This part closes the back of a 53 mm robot joint and takes heat from its electronics into the link behind. Heights run inward from its outer face; angles are about the joint's axis.
- Housing: joint face at 3, bore 43, flat 25 below the axis; four M2 threads on a 49 circle from 45°, for cap screws with heads 3.8 × 2.
- Six M2.5 link screws pass through on a 48 circle from 0°. The link lies on the outer face, so nothing may stand proud.
- Board: 41 across, outer face at 3.3, tongue 15.4 wide running down to the flat.
- Address switch: 5.4 × 6.7, centred 8.5 above the axis, top at 1.0; set from outside.
- Power socket: 12.8 wide, 18 to 24.2 below the axis, top at 1.3, plugged from below.
- Six transistors in an upright row 11.3 to the right from inside, tops at 2.5, under a soft pad 4 × 24 × 2 to be squeezed by a fifth.
- 2,000 a year.

Heat and flatness decide the material: 6061, milled from plate and anodised.

The inside is hollowed to a 1.2 mm floor, 41.4 across, so the board sits in it with 0.2 all round. Under the transistors a nest 0.3 deep keeps the pad in place and sets its squeeze: from 0.9 to 2.5 leaves 1.6 for a 2 mm pad. Over the power socket the floor is relieved by 0.2, which gives 0.3 of air. A 16.4 mm gap in the rim lets the tongue and plug through.

The switch reaches 0.2 into a window of 6.4 × 7.2.

The cap screws sit in pockets 2 mm deep, so their heads end flush with 1 mm of metal under them. On a 49 circle a 4.4 mm pocket reaches a radius of 26.7, beyond the 26.5 rim, so the pockets run out through the side. A spigot of 42.92 × 1 centres the cover in the housing.

The part in CadQuery (millimetres):

```python
"""Rear cover."""

import math
import cadquery as cq

EDGE, LEAD_IN = 0.2, 0.3
SLIP = 0.04  # gap between the spigot and the housing's bore, on each side
CLEARANCE = {2: 2.2, 2.5: 2.7}  # ISO 273 fine clearance holes
BODY_D = 53
COVER_T = 3
COVER_CHAMFER = 0.7
FLAT_Y = -25
MOUNT_HOLE_D = 3
MOUNT_PCD = 48
MOUNTS = 6
COVER_M, COVER_PCD, COVER_SCREWS, COVER_ANGLE = 2, 49, 4, 45
COVER_POCKET_W, COVER_POCKET_DEPTH = 4.4, 2
WINDOW_W, WINDOW_H, WINDOW_R, WINDOW_Y = 6.4, 7.2, 0.6, 8.5
COVER_FLOOR, COVER_ROOM_D, COVER_SPIGOT, ROOM_D = 1.2, 41.4, 1, 43
GATE_W = 16.4
GATE_R = 0.5
FET_X = 11.3
PAD_W = 4
PAD_L = 24
PAD_R = 1.5
PAD_NEST, PAD_PLAY = 0.3, 0.1
RELIEF_W, RELIEF_L, RELIEF_R, RELIEF_Y, RELIEF_DEPTH = 15, 12, 2, -23, 0.2  # in the cover, over the power socket


def polar(r, angle):
    return r * math.cos(math.radians(angle)), r * math.sin(math.radians(angle))


def spaced(count, start=0):
    return [start + 360 * k / count for k in range(count)]


def circle_of(pcd, angles):
    return [polar(pcd / 2, a) for a in angles]


MOUNT_XY = circle_of(MOUNT_PCD, spaced(MOUNTS))
COVER_XY = circle_of(COVER_PCD, spaced(COVER_SCREWS, COVER_ANGLE))


def open_pockets(pcd, count, angle, width, depth):
    """Screw pockets that run out through the rim."""
    return (
        cq.Workplane("XY")
        .polarArray((pcd + width) / 2, angle, 360, count)
        .slot2D(2 * width, width)
        .extrude(depth)
    )


def gate(width, height):
    """The way from the board's room out to the flat."""
    length = 0.6 * BODY_D
    return (
        cq.Workplane("XY", origin=(0, -length / 2, COVER_FLOOR))
        .rect(width, length)
        .extrude(height)
    )


def room_with_gate(d, height):
    return (
        cq.Workplane("XY", origin=(0, 0, COVER_FLOOR))
        .circle(d / 2)
        .extrude(height)
        .union(gate(GATE_W, height))
        .edges("|Z")
        .filter(lambda e: -d / 2 < e.Center().y < -GATE_W / 2)
        .fillet(GATE_R)
    )


def rounded_rect(width, height, radius):
    return cq.Sketch().rect(width, height).vertices().fillet(radius)


flat_x = math.sqrt((BODY_D / 2) ** 2 - FLAT_Y**2)
cover = (
    cq.Workplane("XY")
    .moveTo(-flat_x, FLAT_Y)
    .threePointArc((0, BODY_D / 2), (flat_x, FLAT_Y))
    .close()
    .extrude(COVER_T)
    .faces("<Z")
    .edges()
    .chamfer(COVER_CHAMFER)
)

# spigot that centres it in the housing
spigot = (
    cq.Workplane("XY", origin=(0, 0, COVER_T))
    .circle(ROOM_D / 2 - SLIP)
    .extrude(COVER_SPIGOT)
    .faces(">Z")
    .edges()
    .chamfer(LEAD_IN)
)
cover = cover.union(spigot)

# room for the board's parts
cover = cover.cut(room_with_gate(COVER_ROOM_D, COVER_T))

# nest for the thermal pad
pad_nest = (
    cq.Workplane("XY", origin=(FET_X, 0, COVER_FLOOR))
    .placeSketch(rounded_rect(PAD_W + 2 * PAD_PLAY, PAD_L + 2 * PAD_PLAY, PAD_R + PAD_PLAY))
    .extrude(-PAD_NEST)
)
cover = cover.cut(pad_nest)

# headroom for the power socket
socket_relief = (
    cq.Workplane("XY", origin=(0, RELIEF_Y, COVER_FLOOR))
    .placeSketch(rounded_rect(RELIEF_W, RELIEF_L, RELIEF_R))
    .extrude(-RELIEF_DEPTH)
)
cover = cover.cut(socket_relief)

# switch window and screw holes
window = (
    cq.Workplane("XY", origin=(0, WINDOW_Y, 0))
    .placeSketch(rounded_rect(WINDOW_W, WINDOW_H, WINDOW_R))
    .extrude(COVER_T)
)
mount_holes = cq.Workplane("XY").pushPoints(MOUNT_XY).circle(MOUNT_HOLE_D / 2).extrude(COVER_T)
cover_holes = cq.Workplane("XY").pushPoints(COVER_XY).circle(CLEARANCE[COVER_M] / 2).extrude(COVER_T)
cover = cover.cut(window).cut(mount_holes).cut(cover_holes)
cover = cover.cut(open_pockets(COVER_PCD, COVER_SCREWS, COVER_ANGLE, COVER_POCKET_W, COVER_POCKET_DEPTH))

mouths = cover.faces("<Z").val().innerWires()
cover = cover.newObject([edge for mouth in mouths for edge in mouth.Edges()]).chamfer(EDGE)

result = cover
```
